A delivery drone drops a 1.8 kg parcel, 140 wide, 95 long and 160 high, through doors in its belly. This part guides the parcel when it is lowered in by hand and when it falls out. Two a year.

Measure aft from the rear face of the plywood bulkhead ahead of the parcel, and up from the wing spar's axis.
- The bulkhead is flat and may serve as one wall.
- Plywood side frames, 3 thick, have their inner faces 92 either side of centre. Each has a slot 20.2 x 3.2, centred 68 aft and 60.5 down.
- A 14 mm spar crosses behind the parcel, its axis 107 aft and 7.5 down.
- Door hinges reach up to 106 down; door linkage starts 114 aft.
- The parcel may lean on any wall with 20 N.
- It must not jam, and a hurried loader should find the opening easily.

The parcel needs a smooth chute with little play, in a space where the rear spar leaves almost no room. I use the bulkhead as the front wall and build the other three as one piece of sintered PA12, which needs no tooling for two a year.

The inside is 143 x 98, so the parcel has 1.5 play on each side. With a 1.5 wall the back ends 99.5 aft, half a millimetre ahead of the spar. The mouth flares at 20° to about 179 x 110. The sides start to flare 16 below the spar axis, but the back only 2 above it, where it has cleared the rear spar.

Flanges beside the chute are glued to the bulkhead, and a 3 mm tenon on each side enters its frame's slot. A rib at tenon height stiffens the walls. Eight rounded windows save mass. The foot stops 100 down, clear of the door hinges.

The model, in FreeCAD:

```python
"""Parcel guide. With the bulkhead ahead of the parcel it makes a chute. Its mouth flares out to the side frames.

y runs aft, and the bulkhead's rear face lies at y = SEAM, not at 0. z runs up from the wing spar's axis."""

import math
import FreeCAD as App
import Part
from FreeCAD import Vector

PLY = 3.0
CREASE = 95
SEAM = 116
SIDE_X = CREASE - PLY
TENON = 20
GUIDE_TENON = 184
PARCEL, PARCEL_PLAY = (140, 95, 160), 1.5
GUIDE_Z, GUIDE_FLARE, GUIDE_WALL, GUIDE_STRUT_Z = (-100, -16, 2, 34), 20, 1.5, -62  # heights: foot, start of the sides' flare and of the back's, rim


def tan(a):
    return math.tan(math.radians(a))


def around(middle, size):
    return middle - size / 2, middle + size / 2


def block(xs, ys, zs):
    """A box between two values on each axis."""
    return Part.makeBox(xs[1] - xs[0], ys[1] - ys[0], zs[1] - zs[0], Vector(xs[0], ys[0], zs[0]))


def corners(points):
    return Part.Face(Part.makePolygon(points + points[:1]))


half, back = PARCEL[0] / 2 + PARCEL_PLAY, SEAM + PARCEL[1] + 2 * PARCEL_PLAY
strut = (GUIDE_STRUT_Z, GUIDE_STRUT_Z + PLY)
bays = ((GUIDE_Z[0] + 10, strut[0] - 7), (strut[1] + 7, GUIDE_Z[1] - 6))


def chute(wall):
    """The room for the parcel, grown by wall at the sides and the back: its front view crossed with its side view."""
    foot, side_flare, back_flare, rim = GUIDE_Z
    x, y = half + wall, back + wall
    rim_x = x + (rim - side_flare) * tan(GUIDE_FLARE)
    rim_y = y + (rim - back_flare) * tan(GUIDE_FLARE)
    front = [(-x, foot), (x, foot), (x, side_flare), (rim_x, rim), (-rim_x, rim), (-x, side_flare)]
    side = [(SEAM, foot), (y, foot), (y, back_flare), (rim_y, rim), (SEAM, rim)]
    across = corners([Vector(u, SEAM, z) for u, z in front]).extrude(Vector(0, 2 * PARCEL[1], 0))
    along = corners([Vector(-CREASE, v, z) for v, z in side]).extrude(Vector(2 * CREASE, 0, 0))
    return across.common(along)


guide = chute(GUIDE_WALL).multiFuse([
    block(around(0, 2 * SIDE_X - 1), (SEAM, SEAM + GUIDE_WALL), (GUIDE_Z[0], GUIDE_Z[-1])),
    block(around(0, 2 * half + 12), (SEAM, back + 6), (strut[0], strut[0] + GUIDE_WALL)),
    block(around(0, 2 * CREASE - 0.4), around(GUIDE_TENON, TENON), strut),
])
guide = guide.cut(chute(0))

# windows in the sides and the back, above and below the strut
depth = 2 * (half + 2 * GUIDE_WALL)
for zs in bays:
    windows = [block(around(0, depth), (SEAM + 16, back - 16), zs)]
    for xs in ((16 - half, -6), (6, half - 16)):
        windows.append(block(xs, around(back, depth), zs))
    for window in windows:
        long_edges = [e for e in window.Edges if abs(e.Length - depth) < 1e-6]
        guide = guide.cut(window.makeFillet(8, long_edges))

result = guide.removeSplitter()
Part.show(result)
```
